- Keeps glue drips and dust off the ball screw and rails of a linear module. It stays still while a carriage runs past, partly below and partly above it.
- Datum: module's centre line, module's underside.
- Supports: a bearing block at each end, tops at z = 66.1, 101 mm wide, with outer faces 738 mm apart. Each has two M4 threads at y = ±20, 11 mm in from its outer face.
- Against those outer faces lie a motor plate at one end, up to z = 69 or more, and an end cap at the other, up to z = 68. Both are there first: the cover goes in between them from above, before the carriage's roof is screwed on.
- The carriage leaves a channel: floor at z = 56, sides at y = ±57, roof at z = 74.
- Nothing may hold it up between the blocks.
- A grease nozzle must still get in from the sides.
- Load: its own weight.
- It comes off for service; 150 a year.

The trouble is the free span, 716 mm between screws. A flat 1.9 mm aluminium strip would sag about 4 mm under its own weight. With an 11 mm lip folded down along each side it sags under 0.3 mm, and the lips also lead drips past the rails.

So it is a shallow channel in 5052, laser-cut and folded, 110 mm wide and 737 mm long. Motor plate and end cap stand 738 mm apart; a cover of that full length would have no play, and one cut slightly long wouldn't go in. So it stops 0.5 mm short of each, and its holes are 10.5 mm in from its ends, over the blocks' threads. Its top lies at z = 68. The carriage then has 2 mm at each side, 6 mm above and 1 mm under the lips. The slots at the sides stay open for the grease nozzle.

Four 4.5 mm holes take the M4 screws. The aluminium is left bare.

The model, in CadQuery:

```python
"""X cover. Passes through the carriage, under its roof; a grease nozzle reaches screw and rails through the slots at its sides. z = 0 is the cover's top, 68 above the module's underside."""

import cadquery as cq


def pair(a, middle=0):
    return [middle - a, middle + a]


def grid(us, vs):
    return [(u, v) for u in us for v in vs]


BRACKET = 1.9
CLEAR = {3: 3.4, 4: 4.5, 5: 5.5, 6: 6.6, 8: 9}
X_ENDS = (-349, 389)
BLOCK_T = 22
X_BLOCK_BOLTS = [X_ENDS[0] + BLOCK_T / 2, X_ENDS[1] - BLOCK_T / 2]
X_COVER_HALF = 55
X_COVER_HOLES = grid(X_BLOCK_BOLTS, pair(20))

height = 11
bend = 2  # inside radius
start, end = X_ENDS[0] + 0.5, X_ENDS[1] - 0.5  # play between motor plate and end cap


def channel(half, top, r):
    """A bar along X from the cover's lower edge up to top, its upper edges rounded."""
    return (
        cq.Workplane("YZ", origin=(start, 0, 0))
        .center(0, (top - height) / 2)
        .rect(2 * half, top + height)
        .extrude(end - start)
        .edges("|X and >Z")
        .fillet(r)
    )


holes = cq.Workplane("XY").pushPoints(X_COVER_HOLES).circle(CLEAR[4] / 2).extrude(-BRACKET)

cover = (
    channel(X_COVER_HALF, 0, bend + BRACKET)
    .cut(channel(X_COVER_HALF - BRACKET, -BRACKET, bend))
    .cut(holes)
)

result = cover
```
